- Job: hangs a safety scanner in the right rear corner of a mobile robot, level and steady.
- Datum: the chassis plate's top face, midway between two M4 threads that lie 22 mm apart lengthwise.
- Scanner: top face 110 mm up, its axis 98 mm to the rear and 108 mm outboard. Two M4 threads, 9 mm deep, lie in its top at 16 mm either side of the axis, lengthwise.
- The body's floor begins 40 mm outboard of the datum and covers the plate from there on. From 15 mm behind the datum its edge runs inward at 48°.
- Scanner mass 250 g; shaking from the wheels up to 5 g.
- Both pairs of screws are driven from above.
- Quantity: 30 a year.

The scanner hangs outboard of the body's floor, but the bracket can only stand inboard of it. So it steps up and over: a foot, an upright and an arm, cut from one 4 mm sheet with two bends. Folding needs no tool of its own, and 5052 bends without cracking.

The upright is 44 mm wide and ends 29 mm outboard. That is 11 mm short of the body's floor, and still just clear of it where the edge runs inward. The arm then runs diagonally to the scanner, with its underside 110 mm up, and widens to a pad about 46 mm long under the two screws.

At 5 g the scanner pulls with 12 N at about 130 mm, or 1.6 N·m. The 44 × 4 mm section has a modulus of 117 mm³, so it sees some 14 MPa. All four holes are 4.5 mm, and their screws are driven from above.

The model, in FreeCAD:

```python
"""Scanner bracket, drawn where it stands in the robot: the brief's datum lies at (240, 125, 308), x points to the rear, y outboard and z up."""

import math
import FreeCAD as App
import Part
from FreeCAD import Vector

CLEAR = {2: 2.4, 2.5: 2.9, 3: 3.4, 4: 4.5, 5: 5.5, 6: 6.6, 8: 9, 10: 11}
TUB_TOP = 300
TOP_PLATE = 8
FLOOR = TUB_TOP + TOP_PLATE  # where the upper body and its electronics stand
SCANNER_FOOT, SCANNER_WALL, SCANNER_SHEET = (240, 125), 150, 4
REAR_SCANNER = Vector(338, 233, 418)  # in the right rear corner
Z = Vector(0, 0, 1)


def outline(points, z):
    """A level face through (x, y) or (x, y, corner), where the corner is a radius."""
    spots, corners = [Vector(p[0], p[1], z) for p in points], []
    for k, here in enumerate(spots):
        size = points[k][2] if len(points[k]) > 2 else 0
        if not size:
            corners.append((here, None, here))
            continue
        back = (spots[k - 1] - here).normalize()
        on = (spots[(k + 1) % len(spots)] - here).normalize()
        half = back.getAngle(on) / 2
        leg = size / math.tan(half)
        crest = here + (back + on).normalize() * (size / math.sin(half) - size)
        corners.append((here + back * leg, crest, here + on * leg))
    edges = []
    for (start, crest, end), following in zip(corners, corners[1:] + corners[:1]):
        if crest is not None:
            edges.append(Part.Arc(start, crest, end).toShape())
        if (following[0] - end).Length > 1e-6:
            edges.append(Part.LineSegment(end, following[0]).toShape())
    return Part.Face(Part.Wire(edges))


def pad(points, z, depth):
    """Extrudes an outline from a level."""
    return outline(points, z).extrude(Z * depth)


def upright(x, y, width, z0, z1, t):
    """The upright with the bends at its foot and head; every inside radius is one thickness."""
    def spot(across, up):
        return Vector(x - width / 2, across, up)

    def around(across, up, r, degrees):
        a = math.radians(degrees)
        return spot(across + r * math.cos(a), up + r * math.sin(a))

    low, high = z0 + 2 * t, z1 - 2 * t  # heights of the bend axes
    head = y + 3 * t
    edges = [
        Part.Arc(spot(y, z0), around(y, low, 2 * t, -45), spot(y + 2 * t, low)).toShape(),
        Part.LineSegment(spot(y + 2 * t, low), spot(y + 2 * t, high)).toShape(),
        Part.Arc(spot(y + 2 * t, high), around(head, high, t, 135), spot(head, z1 - t)).toShape(),
        Part.LineSegment(spot(head, z1 - t), spot(head, z1)).toShape(),
        Part.Arc(spot(head, z1), around(head, high, 2 * t, 135), spot(y + t, high)).toShape(),
        Part.LineSegment(spot(y + t, high), spot(y + t, low)).toShape(),
        Part.Arc(spot(y + t, low), around(y, low, t, -45), spot(y, z0 + t)).toShape(),
        Part.LineSegment(spot(y, z0 + t), spot(y, z0)).toShape(),
    ]
    return Part.Face(Part.Wire(edges)).extrude(Vector(width, 0, 0))


def clearance(at, m, depth):
    over = 0.4
    return Part.makeCylinder(CLEAR[m] / 2, depth + 2 * over, at + Z * over, -Z)


SCANNER_FEET = [(SCANNER_FOOT[0] + side * 11, SCANNER_FOOT[1]) for side in (1, -1)]


def scanner_bracket_sheet(scanner):
    (x, y), t = SCANNER_FOOT, SCANNER_SHEET
    bend = SCANNER_WALL - t
    out, on = scanner.x - x, scanner.y - SCANNER_WALL - 2 * t
    foot = pad([(x - 22, y - 12, 3), (x + 22, y - 12, 3), (x + 22, bend), (x - 22, bend)], FLOOR, t)
    arm = pad([(-22, 0), (22, 0), (22, 14, 5), (out - 12, 20, 12), (out + 24, on - 14, 8), (out + 24, on + 10, 8),
               (out - 22, on + 10, 6), (out - 30, on - 8, 8), (-22, 40, 12)], scanner.z, t)
    arm.translate(Vector(x, SCANNER_WALL + 2 * t, 0))
    return foot.multiFuse([upright(x, bend, 44, FLOOR, scanner.z + t, t), arm]).removeSplitter()


SCANNER_HOLES = [Vector(side * 16, 0, 0) for side in (1, -1)]
SCANNER_BRACKET_SCREWS = [clearance(Vector(x, y, FLOOR + SCANNER_SHEET), 4, SCANNER_SHEET) for x, y in SCANNER_FEET]


def scanner_screws(scanner):
    return [clearance(hole + scanner + Z * SCANNER_SHEET, 4, SCANNER_SHEET) for hole in SCANNER_HOLES]


scanner = REAR_SCANNER

bracket = scanner_bracket_sheet(scanner)
for screw in scanner_screws(scanner) + SCANNER_BRACKET_SCREWS:
    bracket = bracket.cut(screw)

result = bracket
Part.show(result)
```
